Needed 1,500 times a year, this part joins a servo's output to the machine member that it moves. It bolts to two coaxial discs, 19 mm across, whose outer faces are 41.5 mm apart and which each have four M2.5 threads on a 14 mm circle; one disc is driven, with a 7.5 mm screw head on its axis that is fitted after this part, and the other is a free idler with a 6 mm head already standing 1.7 mm out of its face. The member lies 23.5 mm from the axis, with four M2.5 screws on a 14 mm circle or four M2 at 16 by 12, and loads the part with 83 N sideways, or in rare stalls with 8 kg at 100 mm from the axis, while swinging 115 degrees each way round a case 28.5 mm wide and 34 thick, centred on the axis across its width.

The discs, the member and the case between them call for a U. I laser-cut and bend it from 2 mm 5052-H32, 20.5 wide, with 2 mm inside bends. At that width the web meets the case only at about 118 degrees.

The idler's screw head is already in place, so that leg has an open slot 8.6 wide and three screw holes; the bracket slides on past the head. The driven leg has four holes and a closed 7.7 hole, which the axis screw's 7.5 head centres. At stall those four screws take 7.85 / (4 × 0.007) = 280 N each, or 56 MPa on the sheet.

Torsion of the web sets the limit. The idler leg can pivot, so its half of the load also reaches the driven leg through the web, where the screw holes leave 14 mm of width. 83 N gives 41.5 × 23.5 / 18.7 mm³ = 52 MPa, under the 110 or so at which it yields. 8 kg at 100 mm gives (78.5 × 76.5 + 39 × 23.5) / 18.7 = 370 MPa and the web yields, so a machine that stalls through this part needs it in 2.5 mm S700MC steel, with 4 mm inside bends. That web has 14 × 2.5² / 3 = 29.2 mm³ and takes 6,920 / 29.2 = 237 MPa, under the 400 or so at which it yields. The web's extra 0.5 mm must go inward, so that the member stays 23.5 mm from the axis; the web then meets the case at about 116 degrees, still past the 115 it has to swing.

CAD program (build123d, mm):

```python
"""Swing bracket.

The web's outer face lies on Z = 0, centred on the origin, and the legs stand up from it, the idler's at -Y.
The discs' axis runs along Y at Z = 23.5.
"""

import math
from collections import namedtuple
from build123d import *

Thread = namedtuple("Thread", "d pitch drill clearance")
M2 = Thread(2, 0.4, 1.6, 2.2)
M2_5 = Thread(2.5, 0.45, 2.05, 2.7)
MOUNT_ALONG_SHAFT = 12
MOUNT_ACROSS = 16
DISC_HOLE_CIRCLE = 14
IDLER_FACE = -20.3
HORN_FACE = 21.2
HORN_SCREW_FLANGE = 7.5
SHEET = 2
BEND_RADIUS = 2  # one thickness
SWING_WIDTH = 20.5
SWING_REACH = 23.5
SLOT_WIDTH = 8.6
SLOT_TIP_RADIUS = 2
PILOT_HOLE_D = HORN_SCREW_FLANGE + 0.2  # the horn screw's head centres the far leg
WEB_HOLE_D = 8


def polar(radius, degrees, centre=(0, 0)):
    return (centre[0] + radius * math.cos(math.radians(degrees)), centre[1] + radius * math.sin(math.radians(degrees)))


DISC_HOLES = [polar(DISC_HOLE_CIRCLE / 2, angle) for angle in (0, 180, 270, 90)]


def pocket(outline, z0, z1):
    extrude(Plane.XY.offset(z0) * outline, amount=z1 - z0, dir=(0, 0, 1), mode=Mode.SUBTRACT)


def web_holes():
    with BuildSketch() as holes:
        Circle(WEB_HOLE_D / 2)
        with Locations(*DISC_HOLES):
            Circle(M2_5.clearance / 2)
        with GridLocations(MOUNT_ACROSS, MOUNT_ALONG_SHAFT, 2, 2):
            Circle(M2.clearance / 2)
    return holes.sketch


def swing_leg(slotted):
    """A leg seen along the shaft, Y up from the web's outer face."""
    with BuildSketch() as leg:
        Rectangle(SWING_WIDTH, SWING_REACH, align=(Align.CENTER, Align.MIN))
        with Locations((0, SWING_REACH)):
            Circle(SWING_WIDTH / 2)
            Circle((SLOT_WIDTH if slotted else PILOT_HOLE_D) / 2, mode=Mode.SUBTRACT)
            if slotted:
                Rectangle(SLOT_WIDTH, SWING_WIDTH, align=(Align.CENTER, Align.MIN), mode=Mode.SUBTRACT)
        if slotted:
            fillet(leg.vertices().group_by(Axis.Y)[-1], SLOT_TIP_RADIUS)
        with Locations(*[(x, y + SWING_REACH) for x, y in (DISC_HOLES[:3] if slotted else DISC_HOLES)]):
            Circle(M2_5.clearance / 2, mode=Mode.SUBTRACT)
    return leg.sketch


width = SWING_WIDTH
gap = HORN_FACE - IDLER_FACE
near_leg = swing_leg(slotted=True)
far_leg = swing_leg(slotted=False)

bend = BEND_RADIUS + SHEET
with BuildPart() as bracket:
    with BuildSketch(Plane.YZ):
        with Locations((0, 2 * bend)):
            RectangleRounded(gap + 2 * SHEET, 4 * bend, bend)
            RectangleRounded(gap, 4 * bend - 2 * SHEET, BEND_RADIUS, mode=Mode.SUBTRACT)
        Rectangle(2 * gap, 2 * bend, mode=Mode.INTERSECT)
    extrude(amount=width / 2, both=True)
    for way, leg in ((-1, near_leg), (1, far_leg)):
        with BuildSketch(Plane.XZ.offset(-way * gap / 2)):
            add(leg)
            Rectangle(2 * width, 2 * bend, mode=Mode.SUBTRACT)
        extrude(amount=SHEET, dir=(0, way, 0))
    pocket(web_holes(), 0, SHEET)

result = bracket.part
```
